A drone's pilot camera, 14 mm wide with an M2 thread 3 mm deep in each side, has to be held from both sides so that it can be tilted from level to 30° up and locked, and its lens must be shielded in a nose-on knock of 84 N. With the camera's pivot as datum, the support stands between two 1.5 mm plates whose inner faces lie 10.25 mm above and below; their M2 screws come through 3.6 mm ahead of the pivot and 1.9 mm out from the camera's side, and their front edges end 6.2 mm ahead. The lens front lies 8.9 mm ahead with a radius of 4.2 mm, the plates leave 4.0 mm of width beside the camera, and 4,000 supports a year should fit left and right.

Threads in a narrow edge and a face that clamps the camera call for metal, so I mill this from 6061-T6 and anodise it. The outline is alike above and below the pivot, so one piece serves both sides.

It is 3.8 mm thick. The M2 threads in its ends keep 0.9 mm of wall on each side and are tapped 4.2 mm deep.

The pivot screw's head sinks into a recess that leaves a 2 mm web. An M2 x 4 screw then enters the camera by 2 mm, and acts as both hinge and clamp.

The front reaches 13 mm ahead of the pivot. The lens sweeps √(8.9² + 4.2²) = 9.8 mm, so the cheek meets a wall first. Of the 84 N each end screw takes 42 N, about 20 MPa in shear. In harder hits a brow above and below comes to rest on the plates' front edges. A round relief in each brow's corner clears the mill's radius.

CAD program (build123d, mm):

```python
"""Cheek, about the camera's pivot. z from the face that bears on the camera; x runs from nose to tail, and y is height."""

from build123d import *

M2 = 2
M2_CLEAR = 2.2
M2_TAP_DRILL = 1.6
DUCT_H = 20.5
PIVOT_Y = -48.8
CHEEK_T, CHEEK_WEB, CHEEK_SCREW_Y, CHEEK_TAP, CHEEK_DRILL, CHEEK_CHAMFER = 3.8, 2, -52.4, 4.2, 5, 0.3
BROW_Y = -55.2
RELIEF_R = 0.8
CHEEK_FRONT = [(-58.1, 11.75), (-60.6, 8.6), (-61.8, 4.4)]  # here and in the next two: place along the craft, where the pivot lies at PIVOT_Y, and height from the pivot
CHEEK_REAR = [(-49.8, 10.25), (-48.9, 6.5), (-45.7, 2.6)]
CHEEK_WINDOW = [(-59.6, 4), (-57.6, 7), (-54.2, 7)]
CHEEK_RECESS_R = 2.4


def corners(sketch, *near):
    return [sketch.vertices().sort_by_distance((*p, 0))[0] for p in near]


def cheek_plan():
    """Side outline, about the camera's pivot; alike above and below, so that one piece serves both sides."""
    seat, brow = DUCT_H / 2, CHEEK_FRONT[0][1]
    upper = [(y - PIVOT_Y, z) for y, z in [*CHEEK_REAR[::-1], (BROW_Y, seat), (BROW_Y, brow), *CHEEK_FRONT]]
    with BuildSketch() as plan:
        Polygon(*upper, *[(y, -z) for y, z in upper[::-1]], align=None)
        for k, radius in ((0, 3), (1, 4), (5, 1), (6, 4), (7, 6)):
            fillet(corners(plan, upper[k], (upper[k][0], -upper[k][1])), radius)
        with Locations(*[(BROW_Y - PIVOT_Y + 0.55, s * (seat + 0.55)) for s in (1, -1)]):
            Circle(RELIEF_R, mode=Mode.SUBTRACT)  # takes the mill's round corner clear of the plate
    return plan.sketch


def cheek_window():
    upper = [(y - PIVOT_Y, z) for y, z in CHEEK_WINDOW]
    with BuildSketch() as plan:
        Polygon(*upper[::-1], *[(y, -z) for y, z in upper], align=None)
        fillet(plan.vertices(), 1.6)
    return plan.sketch


with BuildPart() as cheek:
    extrude(cheek_plan(), amount=CHEEK_T)
    ends = cheek.faces().filter_by(Plane.XY).edges()
    chamfer([e for e in ends if e.center().X < BROW_Y - PIVOT_Y - 0.5], CHEEK_CHAMFER)
    extrude(cheek_window(), amount=CHEEK_T, dir=(0, 0, 1), mode=Mode.SUBTRACT)
    with Locations((0, 0, CHEEK_T)):
        CounterBoreHole(M2_CLEAR / 2, CHEEK_RECESS_R, CHEEK_T - CHEEK_WEB)
    for s in (1, -1):
        with Locations(Plane((CHEEK_SCREW_Y - PIVOT_Y, s * DUCT_H / 2, CHEEK_T / 2), z_dir=(0, s, 0))):
            Hole(M2 / 2, CHEEK_TAP)
            Hole(M2_TAP_DRILL / 2, CHEEK_DRILL)

result = cheek.part
```
